- 300 a year, one in each welding robot.
- A wire spool turns on a fixed spindle as wire is drawn off. This part rubs on the spool's outer cheek, so that the spool doesn't run on when the wire stops.
- On one side: a retainer that doesn't turn, with a flat face 80 mm across and a central hub 50.2 mm in diameter, standing 5 mm out from that face.
- On the other side: the flat plastic cheek of the spool, whose bore is 50.5 to 53 mm.
- The hub passes through the part and must still enter the spool's bore by at least 1.5 mm.
- A spring presses the retainer on with about 30 N; a nut adjusts it.
- Dry, dusty, with some spatter. The drag must stay smooth without lubricant.

Felt suits a slow, dry brake: it drags evenly, gives way to a cheek that isn't quite flat, and doesn't score plastic. A flat ring can be laser cut from 3 mm sheet without a tool.

The 50.5 mm bore clears the hub by 0.15 mm a side, so the hub centres the ring and nothing else has to. The 72 mm outside stays 4 mm within the retainer's edge, which backs the felt everywhere.

That leaves about 2,070 mm² of felt, and 30 N presses it with only about 0.015 MPa, which is gentle on the felt. Even a spool with a 53 mm bore, hanging 1.4 mm off centre, covers nearly 8 mm of the ring's width at the narrowest place.

The thickness is limited by the hub: 3 of its 5 mm go through the felt, and 2 mm remain to enter the spool's bore.

The model, in CadQuery:

```python
"""Drag ring."""

import cadquery as cq

SPOOL_BORE = 50.5
DRAG_D = 72
DRAG_T = 3

ring = cq.Workplane("XY").circle(DRAG_D / 2).circle(SPOOL_BORE / 2).extrude(DRAG_T)

result = ring
```
